Design the fixed block of the end stop on a robot's shoulder joint. A dog on the moving arm squeezes a plastic pad against either end of it.

- Datum: the reducer's flange face and the joint's axis.
- Fixing places, all at 110 mm radius: one M10 screw, and two hardened 10 mm pins at 8.5° on each side of it, standing 15 mm out of the face.
- Inside, the reducer's barrel has 99 mm radius. The arm's face passes 37 mm above the flange.
- The other flange screws have heads 10 mm high. The pads pass over them, are 22 mm thick, and are glued round the block.
- Block and pads together may take 78° of the circle; each pad needs 25°.
- Load: 56 kN along the circle, from either side, in a rare run-in.
- 400 a year; oil mist possible.

The pins must take the 56 kN and the screw only holds the block down. Each pin sits in a blind reamed hole, 10.05 mm wide and 15.5 mm deep, which also keeps it from working out. Bearing pressure is 56,000 / (2 x 10 x 15) = 187 MPa, which C45 stands without hardening.

The block is an arc of 28°, leaving 25° for each pad. Its inner radius of 100 mm clears the barrel by 1 mm. It is 34 mm high: 10 for the neighbouring screw heads, 2 of air and 22 of pad, with 3 mm left below the arm. The M10 head is sunk in a 17 mm counterbore. The outer radius of 120.5 mm leaves 2 mm of wall beside it.

It is milled from flat bar. The corners are rounded 3.5 mm, so that they don't cut the pad. Blackening is enough against oil mist.

CAD program (CadQuery, mm):

```python
"""Shoulder stop."""

import math
import cadquery as cq

PIN_SLIP = 0.05  # a piece that goes on over two round dowels is reamed so much over their size
FLOAT = 0.5  # room past the dowels' ends in their blind holes
M = 10
CLEAR = 11
CAP_HEAD = 16  # ISO 4762


def polar(r, angle):
    return r * math.cos(math.radians(angle)), r * math.sin(math.radians(angle))


FLANGE = 24
PILOT = 200
CASE_CIRCLE = 220
STOP_PINS = (-8.5, 8.5)  # degrees from the screw of a stop or dog
CASE_DOWEL_DEEP = 16
BLOCK_SPAN = 28  # degrees
HIGH = 34
PIN = 55  # length of the block's dowels
BLOCK_CORNER = 3.5


def arc(span, inner, outer, high):
    """A sector of a ring round y, centred on +z."""
    first, last = 90 - span / 2, 90 + span / 2
    return (
        cq.Workplane("XZ")
        .moveTo(*polar(inner, first))
        .lineTo(*polar(outer, first))
        .threePointArc((0, outer), polar(outer, last))
        .lineTo(*polar(inner, last))
        .threePointArc((0, inner), polar(inner, first))
        .close()
        .extrude(-high)
        .edges("|Y")
        .fillet(BLOCK_CORNER)
    )


socket = PIN - CASE_DOWEL_DEEP - FLANGE  # how far the dowels reach into it

# A steel arc that stands on y = 0: a screw holds it, and two dowels, which its blind holes keep in, take the blow.
block = arc(BLOCK_SPAN, PILOT / 2, (CASE_CIRCLE + CAP_HEAD) / 2 + 2.5, HIGH)

# screw and counterbore
block = (
    block.copyWorkplane(cq.Workplane("ZX", origin=(0, HIGH, 0)))
    .pushPoints([(CASE_CIRCLE / 2, 0)])
    .cboreHole(CLEAR, CAP_HEAD + 1, M + 2)
)

# dowels
result = (
    block.copyWorkplane(cq.Workplane("XZ"))
    .pushPoints([polar(CASE_CIRCLE / 2, 90 - a) for a in STOP_PINS])
    .hole(M + PIN_SLIP, socket + FLOAT)
)
```
